We need the part that carries a load port's door on the beam that moves it. The door draws back 55 mm into the wafer sorter, then sinks 340 mm.

Zero is the door's lower edge, on the port's centreline. The door's back and the beam's end lie in one upright plane.
- **Beam:** 40 mm wide, from −185 to −155 mm.
- **Door:** 307 mm high, solid and free on its back from 0 to +25 mm.
- **Room:** a frame rail stands 9 mm ahead of the plane. Behind it 20 mm are free, or the drawn-back door meets the deck.

Shutting a pod takes 40 N at the door's centre, at +153 mm, which may give 0.5 mm at most. A jammed drive pushes with 220 N. A refitted door's keys must return within 0.2 mm. An 8 mm bundle of cable and hose climbs to the door. Cleanroom, 20 to 24 °C; 120 a year.

Stiffness sets the thickness. The arm is a plate milled from 6061, 15 mm thick. Counting its narrower foot, it lets the door's centre give about 0.3 mm under 40 N. At 10 mm thick it would give 3.4 times as much and miss the limit.

A 220 N jam at the door's top asks 103 N m at the upper foot screws, 469 mm below. Less their holes, the section modulus there is 1,450 mm³, which gives 71 MPa.

The plate is 40 mm wide at its lower edge, like the beam, and widens to 80 mm over the first 60 mm. Four M5 screws hold the foot and two M6 screws the door. All their heads are sunk, which keeps 5 mm free before the deck.

Screws alone have play in their holes, so two close 3 mm dowel holes at the foot bring the keys back to their place. For this the door must come off with its arm on: between these two there are only screws. Two 4.5 mm holes beside one edge take cable ties for the bundle.

CAD program (build123d, mm):

```python
"""Door arm. z = 0 is the floor and x = 0 the door's face: the door's lower edge lies at z = 913, its back at x = -35."""

from typing import NamedTuple
from build123d import *

LOAD_PLANE = 900
DOOR_HIGH = 307
DOOR_MID = LOAD_PLANE + 166.5
DOOR_Z = (DOOR_MID - DOOR_HIGH / 2, DOOR_MID + DOOR_HIGH / 2)
DOOR_DEEP = 35
BEAM_X, BEAM_Z, BEAM_WIDE = (-DOOR_DEEP, 160), (728, 758), 40
ARM_X = (-DOOR_DEEP - 15, -DOOR_DEEP)  # it gives 0.3 under the 40 N that shut a pod
TIGHT = 0.02  # the dowels' press fit in the beam, on the diameter; half of it opens the arm's holes to slip over them
TIE_HOLE = 4.5
ADD, CUT = Mode.ADD, Mode.SUBTRACT
ON_BASE, FROM_TOP = (Align.CENTER, Align.CENTER, Align.MIN), (Align.CENTER, Align.CENTER, Align.MAX)
WAYS = {"+X": (1, 0, 0), "-X": (-1, 0, 0), "+Y": (0, 1, 0), "-Y": (0, -1, 0), "+Z": (0, 0, 1), "-Z": (0, 0, -1)}


def mid(span):
    return (span[0] + span[1]) / 2


def size(span):
    return span[1] - span[0]


def about(middle, length):
    return middle - length / 2, middle + length / 2


def grid(us, vs):
    return [(u, v) for u in us for v in vs]


def across(axis, level):
    """The sketch plane square to an axis. Its two coordinates are y, z for X; x, z for Y; x, y for Z."""
    return {"X": Plane.YZ.offset(level), "Y": Plane.XZ.offset(-level), "Z": Plane.XY.offset(level)}[axis]


def seat(point, way="+Z", along=None):
    """A place whose z points the given way, and whose x lies along the other."""
    return Plane(point, WAYS[along or ("+Y" if way[1] == "X" else "+X")], WAYS[way]).location


def outline(corners):
    """A closed sketch through corners (u, v) or (u, v, radius)."""
    with BuildSketch(mode=Mode.PRIVATE) as sketch:
        Polygon(*[c[:2] for c in corners], align=None)
        for u, v, radius in (c for c in corners if len(c) == 3 and c[2]):
            fillet(sketch.vertices().sort_by_distance((u, v, 0))[0], radius)
    return sketch.sketch


def push(sketch, axis, span, mode=ADD):
    """Extrudes a flat sketch along an axis, over the span."""
    extrude(across(axis, span[0]) * sketch, amount=size(span), dir=WAYS["+" + axis], mode=mode)


def prism(axis, span, corners, mode=ADD):
    push(outline(corners), axis, span, mode)


def boss(axis, span, diameter, at=((0, 0),), mode=ADD):
    with BuildSketch(mode=Mode.PRIVATE) as sketch:
        with Locations(*at):
            Circle(diameter / 2)
    push(sketch.sketch, axis, span, mode)


def bore(axis, span, diameter, at=((0, 0),)):
    boss(axis, span, diameter, at, CUT)


CLEARANCE = {2: 2.4, 2.5: 2.9, 3: 3.4, 4: 4.5, 5: 5.5, 6: 6.6, 8: 9}
HEADS = {  # across, high, key
    "Cap": {2: (3.8, 2, 1.5), 2.5: (4.5, 2.5, 2), 3: (5.5, 3, 2.5), 4: (7, 4, 3), 5: (8.5, 5, 4), 6: (10, 6, 5), 8: (13, 8, 6)},
    "Button": {3: (5.7, 1.65, 2), 4: (7.6, 2.2, 2.5), 5: (9.5, 2.75, 3), 6: (10.5, 3.3, 4), 8: (14, 4.4, 5)},
    "Countersunk": {3: (6.72, 1.86, 2), 4: (8.96, 2.48, 2.5), 5: (11.2, 3.1, 3), 6: (13.44, 3.72, 4)},
    "Set": {3: (3, 0, 1.5), 4: (4, 0, 2), 5: (5, 0, 2.5)},
}


class Screws(NamedTuple):
    """A pattern of like screws. grip: what they pass before their thread; sunk: the counterbore; nuts: the sheet that carries clinch nuts."""
    head: str
    d: float
    length: float
    grip: float
    sunk: float
    nuts: float
    places: tuple

    def at(self, *frames):
        return self._replace(places=tuple(frame * place for frame in frames for place in self.places))

    def far(self):
        """The same pattern at the other end of the machine."""
        planes = [Plane(place) for place in self.places]
        return self._replace(places=tuple(Plane((p.origin.X, -p.origin.Y, p.origin.Z), z_dir=(p.z_dir.X, -p.z_dir.Y, p.z_dir.Z)).location for p in planes))


def screws(head, d, length, way, level, spots, grip, sunk=0, nuts=0):
    """Screws whose heads look the given way and bear at that level."""
    return Screws(head, d, length, grip, sunk, nuts, tuple(seat(across(way[1], level).from_local_coords(spot), way) for spot in spots))


def clear(*patterns):
    """Clearance holes, with their counterbores and countersinks."""
    for s in patterns:
        wide, high, _ = HEADS[s.head][s.d]
        with Locations(*s.places):
            Cylinder(CLEARANCE[s.d] / 2, s.length, align=FROM_TOP, mode=CUT)
            if s.sunk:
                Cylinder((wide + (1 if s.d > 3 else 0.5)) / 2, s.sunk, align=ON_BASE, mode=CUT)
            if s.head == "Countersunk":
                Cone(s.d / 2, wide / 2, high, align=FROM_TOP, mode=CUT)


ARM_TIES = [seat((mid(ARM_X), -40, z), "-Y", "+Z") for z in (810, 865)]
EDGE_BRIDGE = Pos(0, 0, -6)


def edge_holes(seats, axis, span):
    """One hole beside the edge for each cable tie."""
    bore(axis, span, TIE_HOLE, [tuple(across(axis, 0).to_local_coords((at * EDGE_BRIDGE).position))[:2] for at in seats])


ARM_FOOT_SCREWS = screws("Cap", 5, 20, "-X", BEAM_X[0] - 10, grid(about(0, 24), about(mid(BEAM_Z), 16)), 10, size(ARM_X) - 10)
ARM_DOWELS = [seat((BEAM_X[0], y, mid(BEAM_Z)), "-X") for y in about(0, 32)]  # they hold the keys in place within 0.2
ARM_DOOR_SCREWS = screws("Countersunk", 6, 25, "-X", ARM_X[0], grid(about(0, 56), [DOOR_Z[0] + 12]), size(ARM_X))


def pin_holes(seats, d, deep):
    with Locations(*seats):
        Cylinder(d / 2, deep, align=FROM_TOP, mode=CUT)


low, top, foot = BEAM_Z[0], DOOR_Z[0] + 23, BEAM_WIDE / 2
with BuildPart() as piece:
    prism("X", ARM_X, [(-foot, low, 3), (foot, low, 3), (40, low + 60, 20), (40, top, 4), (-40, top, 4), (-40, low + 60, 20)])
    edge_holes(ARM_TIES, "X", ARM_X)
    clear(ARM_FOOT_SCREWS, ARM_DOOR_SCREWS)
    pin_holes([at * Pos(0, 0, size(ARM_X)) for at in ARM_DOWELS], 3 + TIGHT / 2, size(ARM_X))

result = piece.part
```
